Below the main covers of a demolition robot a band of open body remains, between the edge of the steel deck and the covers' foot. This part closes its front portion against rubble and spray. It carries nothing.

Sizes are from the turning centre, with y to the rear and the deck's top as height 0:
- The covers' foot lies at height 84. Its line curves from (±318, −350) through (0, −455), then runs straight to (±381, −60) and on to the rear. A second piece takes over at y = 60.
- Equipment stands on the deck from 68 mm inside that line.
- The deck's edge lies 44 mm inside the covers' line; within 188 mm of the middle the deck runs forward to y = −485.
- Tapped M8 holes in the deck: (±322, 10) and (±200, −351).
- Air must enter at the front on both sides, but no lump over 12 mm.
- Knocks from rubble, sunlight, hosing.
- 150 a year, from one-sided tooling.

A shallow shell with a floor flange suits the job, and at 150 a year it can be drawn over one simple mould. I thermoform it from 5 mm ASA sheet, which stands sunlight and knocks; drawing thins it to about 4.2 mm.

The wall leans out by 22° from deck to covers. That releases it from the mould easily and keeps the stretch to 1.2 times. Its top edge is at 83 mm, 1 mm under the covers and 7 mm inside their line, so their edge overhangs the joint.

The floor lies on the deck as a rim about 27 mm wide, trimmed 68 mm inside the covers' line to clear the equipment. Four 9 mm holes leave the M8 screws 0.5 mm of play all round. ASA grows about 0.08 mm per metre and kelvin more than steel, so over the 644 mm between the side screws this takes up some 19 K. Beyond that the plastic is strained, but even held fast over 40 K it bears only 0.3%, or about 7 MPa of the 45 it can stand.

Air comes through four level slots a side, 7 mm high. There is also one upright slot, 10 mm wide. All are routed after forming.

The model, in build123d:

```python
"""Skirt front. The turning centre is at x = y = 0, with y to the rear; the deck's top is at z = DECK_Z, not at 0."""

import functools
import math
from build123d import *

def oblong(x0, y0, x1, y1, r=0):
    return [(x0, y0, r), (x1, y0, r), (x1, y1, r), (x0, y1, r)]


CLEAR = {3: 3.2, 4: 4.5, 5: 5.5, 6: 6.6, 8: 9, 10: 11, 12: 13.5, 16: 17.5, 22: 23, 26: 27}
DECK_Z = 378
MOTOR_BAY = (240, 718)
SHEETS = {"skirt": (5, 1.2), "front": (6, 1.47), "rear": (6, 1.65), "hood": (6, 1.64)}  # stock gauge, and how many times its area it is drawn out to
WALL = {cover: round(gauge / draw, 2) for cover, (gauge, draw) in SHEETS.items()}
COVER_SEAM = 60
BODY_NOSE, BODY_SIDE = -455, [(318, -350), (381, -60), (381, 520), (335, 742)]
VENT_ROW = range(160, 470, 19)  # for the vents of the rear piece, which aren't cut here
LOW_VENTS = [oblong(x - 8, y, x + 8, y + 14, 6.5) for x in (-352, 352) for y in VENT_ROW]
SKIRT_TOP, SKIRT_INSET, SKIRT_LEAN, SKIRT_RIM = 461, 7, 22, 68
SKIRT_VENTS = [(x0, 232, z) for x0, z in ((190, 447), (166, 433), (166, 419), (172, 405))]
VENT_W, SKIRT_SLOT = 7, oblong(75, 408, 85, 428, 4.5)
SKIRT_SCREWS = {"front": [(322, 10), (-322, 10), (200, -351), (-200, -351)], "rear": [(322, 200), (-322, 200), (322, 470), (-322, 470)]}


def outline(points):
    """A face from corners (x, y) and rounded corners (x, y, r), which go anticlockwise. A fourth item makes a point the centre of an arc of radius r."""
    count, spots = len(points), [Vector(*p[:2]) for p in points]
    radii, runs, edges = [p[2] if len(p) == 4 else 0 for p in points], [], []
    for k in range(count):
        step = spots[(k + 1) % count] - spots[k]
        out = step.normalized().rotate(Axis.Z, -math.degrees(math.acos((radii[k] - radii[(k + 1) % count]) / step.length)))
        runs.append([spots[k] + out * radii[k], spots[(k + 1) % count] + out * radii[(k + 1) % count], out.rotate(Axis.Z, 90)])
    for k, p in enumerate(points):
        before, after = runs[k - 1], runs[k]
        if len(p) == 3 and p[2]:
            back = p[2] * math.tan(math.radians(before[2].get_angle(after[2])) / 2)
            before[1], after[0] = spots[k] - before[2] * back, spots[k] + after[2] * back
        if len(p) > 2 and p[2]:
            edges.append(Edge.make_tangent_arc(before[1], before[2], after[0]))
    face = Face(Wire(edges + [Edge.make_line(a, b) for a, b, _ in runs if (b - a).length > 1e-6]))
    return face if face.normal_at().Z > 0 else -face


def disc(d, centre=(0, 0)):
    return Face(Wire.make_circle(d / 2, Plane((*centre, 0))))


def pad(face, start, end, plane=Plane.XY, mode=Mode.ADD):
    """Extrudes a sketch that lies on plane, from start to end along the plane's normal."""
    extrude(face.moved(plane.offset(start).location), end - start, dir=plane.z_dir, mode=mode)


def pocket(face, start, end, plane=Plane.XY):
    pad(face, start, end, plane, Mode.SUBTRACT)


def holes(d, centres, start=-2000, end=2000, plane=Plane.XY):
    extrude([disc(d, c).moved(plane.offset(start).location) for c in centres], end - start, dir=plane.z_dir, mode=Mode.SUBTRACT)


def body_plan(inset=0.0):
    """The fixed body seen from above, at the foot of its covers."""
    right, left = [Vector(x, y) for x, y in BODY_SIDE], [Vector(-x, y) for x, y in BODY_SIDE[::-1]]
    rim = Wire([*(Edge.make_line(a, b) for a, b in zip(right + left, right[1:] + left)), Edge.make_three_point_arc(left[-1], (0, BODY_NOSE), right[0])])
    face = Face(rim.offset_2d(-inset, Kind.INTERSECTION) if inset else rim)
    return face if face.normal_at().Z > 0 else -face


@functools.cache
def skirt_body(wall):
    lean = math.radians(SKIRT_LEAN)
    with BuildPart() as body:
        extrude(-body_plan(SKIRT_INSET + wall / math.cos(lean) - 12 * math.tan(lean)).moved(Pos(0, 0, SKIRT_TOP + 12)), SKIRT_TOP + 12 - DECK_Z - wall, taper=SKIRT_LEAN)
        fillet([e for e in body.edges() if e.bounding_box().min.Z < SKIRT_TOP], 10 - wall)
    return body.part


def one_end(end):
    return outline(oblong(-500, -600, 500, COVER_SEAM - 1) if end == "front" else oblong(-500, COVER_SEAM + 1, 500, 900))


def skirt_opening():
    return (Face(body_plan(SKIRT_RIM + 20).outer_wire().offset_2d(20)) + outline(oblong(-MOTOR_BAY[0], 600, *MOTOR_BAY, 10))).faces()[0]


def skirt_vents():
    return [outline(oblong(min(s * x0, s * x1), z - VENT_W / 2, max(s * x0, s * x1), z + VENT_W / 2, VENT_W / 2)) for x0, x1, z in SKIRT_VENTS for s in (1, -1)] + [outline(SKIRT_SLOT)]


end = "front"

outer, inner = skirt_body(0), skirt_body(WALL["skirt"])
with BuildPart() as skirt:
    add(outer)
    pad(one_end(end), 0, SKIRT_TOP, mode=Mode.INTERSECT)
    add(inner, mode=Mode.SUBTRACT)
    pocket(skirt_opening(), 0, SKIRT_TOP)
    for vent in skirt_vents() * (end == "front"):
        pocket(vent, 300, 500, Plane.XZ)
    for vent in LOW_VENTS * (end == "rear"):
        pocket(outline(vent), 0, SKIRT_TOP)
    holes(CLEAR[8], SKIRT_SCREWS[end])

result = skirt.part
```
